- An oil cylinder takes weight off a robot's shoulder. This pin holds one of its eyes in a cast fork.
- Everything is measured from the floor of a 97 mm recess in the fork's first side, inward.
- First side: 60 mm bore, starting at 0 and about 32 long.
- Second side: 50 mm bore, starting at 92 and about 34 long. Its end is closed, but for an 8 mm knock-out hole in one of the robot's two forks.
- The eye's spherical bearing has a 50 mm bore, is 35 mm wide and is centred at 60.
- Loose rings of 50 mm bore and 58 mm outside fill 28 to 42.5 and 77.5 to 92. Each has a 2 mm chamfer at one end of its bore; the first ring's lies at 28.
- The recess has four M6 threads on a 78 mm circle.
- Load: up to 191 kN across the pin, always pushing. The pin does not turn.
- It is fitted and removed from the recess side.
- 600 a year.

With 191 kN between two supports, bending decides. Taking the supports at the middles of their bores and the load as spread over the bearing's 35 mm, the moment under the eye is 95.5 kN × 38 mm = 3.6 kN·m. A 50 mm pin then sees about 294 MPa. Quenched and tempered 42CrMo4 yields at roughly 650 in this size, so I turn the pin from that bar.

The head end is 59.97 mm and the rest 49.97, so the pin slides freely through both bores and the eye. The only step lies at 28, close to the first support, where bending is less than half as high. It has a 2 mm fillet. The first loose ring rests against it.

A flange 96 mm across and 10 mm thick sits in the recess. Four M6 screws, their heads sunk in it, only keep the pin in place; the load runs across them into the bores. The tip ends at 122 with a 1 mm chamfer to find the second bore.

The flange has only 0.5 mm round it in the recess, and its holes are plain, so it gives nothing to pull the pin by. In one of the forks the pin can't be knocked out from behind either. So the head has an M16 thread in its middle, 24 mm deep, for a puller. The hole ends short of the step, and bending is low there.

CAD program (FreeCAD, mm):

```python
"""Balancer pin."""

import math
import FreeCAD as App
import Part
from FreeCAD import Vector

PITCH = {3: 0.5, 4: 0.7, 5: 0.8, 6: 1.0, 8: 1.25, 10: 1.5, 12: 1.75, 16: 2.0}
CLEARANCE = {3: 3.4, 4: 4.5, 5: 5.5, 6: 6.6, 8: 9, 10: 11, 12: 13.5, 16: 17.5}
COUNTERBORE = {4: 8, 5: 10, 6: 11, 8: 15, 10: 18, 12: 20, 16: 26}


def polar(radius, angle):
    return radius * math.cos(math.radians(angle)), radius * math.sin(math.radians(angle))


def circle(d, count, start=0):
    """A bolt circle."""
    return [polar(d / 2, start + 360 * k / count) for k in range(count)]


BALANCER_PIN_BOLTS = circle(78, 4, 45)


def turned(profile):
    """A revolve of corners (radius, z) about the Z axis."""
    points = [Vector(r, 0, z) for r, z in profile]
    face = Part.Face(Part.makePolygon(points + points[:1]))
    return face.revolve(Vector(0, 0, 0), Vector(0, 0, 1), 360)


def drill_point(d):
    return d / 2 / math.tan(math.radians(59))


def counterbored(z, spots, m, grip, sunk):
    """Screw holes from below whose heads bear on the plane at z, sunk below the face."""
    head, r = COUNTERBORE[m] / 2, CLEARANCE[m] / 2
    solids = []
    for x, y in spots:
        solids.append(Part.makeCylinder(head, sunk + 1, Vector(x, y, z - sunk - 1)))
        solids.append(Part.makeCylinder(r, grip + 1, Vector(x, y, z)))
    return solids


def tapped(z, spots, m, depth):
    """Tapped holes from below, drawn at the thread's outside diameter; the tap drill goes three pitches further."""
    r, core, drilled = m / 2, (m - PITCH[m]) / 2, depth + 3 * PITCH[m]
    solids = []
    for x, y in spots:
        solids.append(Part.makeCylinder(r, depth + 0.5, Vector(x, y, z - 0.5)))
        solids.append(Part.makeCylinder(core, drilled - depth, Vector(x, y, z + depth)))
        solids.append(Part.makeCone(core, 0, drill_point(2 * core), Vector(x, y, z + drilled)))
    return solids


BALANCER_STEP = 28
BALANCER_PIN_SECTION = [(0, -10), (47, -10), (48, -9), (48, 0), (29.985, 0), (29.985, BALANCER_STEP - 1), (29, BALANCER_STEP), (24.985, BALANCER_STEP), (24.985, 121), (24, 122), (0, 122)]
# flange screws
BALANCER_PIN_SCREWS = counterbored(-4, BALANCER_PIN_BOLTS, 6, 4, 6)
# The flange gives nothing to grip in its recess, so a puller screws into the head
BALANCER_PIN_PULLER = tapped(-10, [(0, 0)], 16, 24)

piece = turned(BALANCER_PIN_SECTION)

# Fillet at the foot of the pin, on the step
foot = [
    e for e in piece.Edges
    if isinstance(e.Curve, Part.Circle)
    and abs(e.Curve.Radius - 24.985) < 1e-4
    and abs(e.Curve.Center.z - BALANCER_STEP) < 1e-4
]
piece = piece.makeFillet(2, foot)

piece = piece.cut(BALANCER_PIN_SCREWS + BALANCER_PIN_PULLER)

result = piece.removeSplitter()
Part.show(result)
```
